- A servo motor on a robot arm has its two sockets on its rear face, in the open. This part shuts them off from metal dust and wash-down (IP67) and leads the cables out sideways.
- Datum: centre of the motor's rear face, which is 130 mm square with 20 mm cut off each corner.
- Sockets: centres at y = ±14 mm, each 12 x 20 mm, standing 11 mm high.
- M5 threads, 14 mm deep, at (±56, ±32) and (±32, ±56) mm.
- A flat gasket, 0.8 mm when squeezed, lies between.
- Two cables, up to 12 mm thick, leave toward +x through M20 x 1.5 glands with 24 mm hexagons. They must bend down to the sockets inside.
- 400 a year, two per arm.

Four hundred a year suits a sand casting in A356: a deep box with one thick side would waste most of a milled block. It is cast on its rim, so the hollow needs no separate core. The hollow narrows by 2 mm a side toward the roof as draft, and the rim has 3 mm of stock for facing.

The outside follows the motor's octagon. The hollow is 98 mm square at the rim, which leaves about 4 mm between it and the screw holes for the gasket to seal on. It is 36 mm deep under a 6 mm roof, so cables entering at 19 mm height can bend down to the sockets.

The glands sit 30 mm apart, so their hexagons clear each other. They need a flat face to seal on, so that side has a pad, milled 4 mm proud of the body, with about 21 mm of metal behind it. Eight long M5 screws pass right through the walls, with their heads on 2 mm deep spot faces. Tumbling rounds the edges before paint.

CAD program (CadQuery, mm):

```python
"""Motor cap. Covers the plugs of motors 1 and 2.
z = 0 is the faced rim, which the squeezed gasket holds 0.8 above the motor's rear face."""

import cadquery as cq

STOCK = 3
BIG_MOTOR = (130, 268, 145, 8, 110, 14, 24, 47)
MOTOR_CAP, GLAND_PITCH = 42, 30
CLEAR = {3: 3.4, 4: 4.5, 5: 5.5, 6: 6.6, 8: 9, 10: 11, 12: 13.5}


def corners(u, v, centre=(0, 0)):
    return [(centre[0] + a * u, centre[1] + b * v) for a, b in ((1, -1), (1, 1), (-1, 1), (-1, -1))]


CAP_SCREWS, CAP_HOLLOW = corners(56, 32) + corners(32, 56), corners(39, 39)
CAP_GLANDS = [(s * GLAND_PITCH / 2, 19) for s in (-1, 1)]


def drafted(centres, r, rows, last):
    """One outline, with corners of radius r round centres, through rows (height, inset) along z."""
    sections = [
        cq.Workplane("XY", origin=(0, 0, height)).polyline(centres).close().offset2D(r - inset).val()
        for height, inset in rows
    ]
    body = cq.Workplane(obj=cq.Solid.makeLoft(sections, True))
    return body.faces(">Z").edges().fillet(last)


def octagon(side, corner, r):
    a, b = side / 2 - r, side / 2 - corner - 0.4 * r
    return [(a, -b), (a, b), (b, a), (-b, a), (-a, b), (-a, -b), (-b, -a), (b, -a)]


side = BIG_MOTOR[0]
gland_face = side / 2 + 4

motor_cap_skin = drafted(octagon(side, 20, 6), 6, [(-STOCK, 0), (MOTOR_CAP, 1)], last=3).union(
    drafted(corners(5, 25, (side / 2 - 2, 0)), 4, [(-STOCK, 0), (MOTOR_CAP - 6, 0.8)], last=2)
)
motor_cap_room = drafted(CAP_HOLLOW, 10, [(-STOCK, 0), (MOTOR_CAP - 6, 2)], last=4)

# the rim is faced at z = 0, and the gland pad at gland_face
faced = cq.Workplane("XY", origin=(gland_face - 100, 0, 0)).box(200, 200, 100, centered=(True, True, False))

cap = motor_cap_skin.cut(motor_cap_room).intersect(faced)

cap = (
    cap.faces(">Z")
    .workplane(origin=(0, 0, 0))
    .pushPoints(CAP_SCREWS)
    .cboreHole(CLEAR[5], 10, 2)
)

# M20 x 1.5, through the wall
cap = (
    cap.faces(">X")
    .workplane(origin=(0, 0, 0))
    .pushPoints(CAP_GLANDS)
    .hole(20, 22 + 2 * 1.5)
)

result = cap
```
